- First gear of a small reduction, fixed on a motor shaft; 4,300 rpm, both directions, 2 mN m at most.
- Datum: the motor's front face and shaft axis.
- Shaft: 2 mm, knurled, ending at 9.4 mm.
- It drives a nylon crown gear at 3:1: 27 teeth, module 0.5, pressure angle 20 degrees. The crown's teeth lie between 7.55 and 8.65 mm from the datum face, with tips 1.95 mm and roots 3.1 mm from the shaft axis. The crown provides all the backlash.
- On the opposite side another gear's face passes 3.5 mm from the axis.
- Greased. 40,000 a year.

27 teeth at 3:1 means 9 teeth here. So few would be badly undercut, so I shift the profile outward by 0.4 module; 0.47 would remove the undercut altogether. The tip diameter becomes 5.9 mm, which leaves 0.56 mm to the passing gear and 0.16 mm to the crown's roots.

The material is acetal, because the crown is nylon and unlike plastics run better together. It is moulded, with the gate on an end face.

The 1.94 mm bore is pressed on the knurled shaft and leaves 0.83 mm of wall under the roots. The pinion is 4 mm long, more than the 1.1 mm of contact, to give the press fit its grip. The teeth keep their full thickness. 2 mN m at 2.25 mm radius is 0.9 N, only about 5 MPa at the root.

The model, in build123d:

```python
"""Motor pinion. z runs along the shaft, away from the motor.

z = 0 is the end with the lead-in, 5.4 mm from the motor's front face; the other end is flush with the shaft's tip.
"""

from math import acos, cos, degrees, pi, radians, sin, tan
from build123d import *

PIN_PRESS = 0.06
BORE_LEAD_IN = 0.3
MODULE, PRESSURE_ANGLE, BACKLASH, ROOT_R = 0.5, 20, 0.1, 0.15
FAST_PINION = 9
FAST_SHIFT = 0.4
ADDENDUM = 0.95
FAST_ADDENDUM = 0.98
DEDENDUM = 1.3
PINION_L = 4
MOTOR_SHAFT_D = 2


def polar(radius, angle):
    return radius * cos(radians(angle)), radius * sin(radians(angle))


def tooth_half_angle(teeth, shift, radius, thinning):
    """Half of an involute tooth's thickness at that radius, in radians; thinning is its share of the backlash."""
    pressure = radians(PRESSURE_ANGLE)
    roll = acos(min(1, MODULE * teeth / 2 * cos(pressure) / radius))
    return (pi / 2 + 2 * shift * tan(pressure) - thinning / MODULE) / teeth + tan(pressure) - pressure - tan(roll) + roll


def spur(teeth, shift, addendum=ADDENDUM, thinning=BACKLASH / 2):
    """The outline of an involute spur gear with rounded roots, with a tooth on +x."""
    pitch = MODULE * teeth / 2
    root, tip = pitch - MODULE * (DEDENDUM - shift), pitch + MODULE * (addendum + shift)
    base = pitch * cos(radians(PRESSURE_ANGLE))
    foot = base if base > root + ROOT_R else root

    def flank(way, radius):
        return polar(radius, way * (180 / teeth - degrees(tooth_half_angle(teeth, shift, radius, thinning))))

    with BuildSketch() as gap:
        with BuildLine():
            for way in (-1, 1):
                ThreePointArc(*[flank(way, radius) for radius in (foot, (foot + tip) / 2, tip + 0.02)])
                if foot > root:
                    Line(flank(way, root), flank(way, foot))
            Line(flank(-1, root), flank(1, root))
            Polyline(flank(-1, tip + 0.02), (tip + MODULE, 0), flank(1, tip + 0.02))
        make_face()
        fillet(gap.vertices().group_by(Axis.X)[0], ROOT_R)
    with BuildSketch() as outline:
        Circle(tip)
        with PolarLocations(0, teeth, 180 / teeth):
            add(gap.sketch, mode=Mode.SUBTRACT)
    return outline.sketch


def fast_pinion():
    return spur(FAST_PINION, FAST_SHIFT, FAST_ADDENDUM, thinning=0)


def pin_bore(diameter, mouth, depth):
    """A bore along z from its mouth, with a lead-in."""
    with BuildPart() as bore:
        with BuildSketch(Plane.XZ):
            section = [(0, 0), ((diameter + BORE_LEAD_IN) / 2, 0), (diameter / 2, BORE_LEAD_IN), (diameter / 2, depth), (0, depth)]
            Polygon(*[(r, mouth + z) for r, z in section], align=None)
        revolve(axis=Axis.Z)
    return bore.part


with BuildPart() as pinion:
    with BuildSketch():
        add(fast_pinion())
    extrude(amount=PINION_L)
    add(pin_bore(MOTOR_SHAFT_D - PIN_PRESS, 0, PINION_L), mode=Mode.SUBTRACT)

result = pinion.part
```
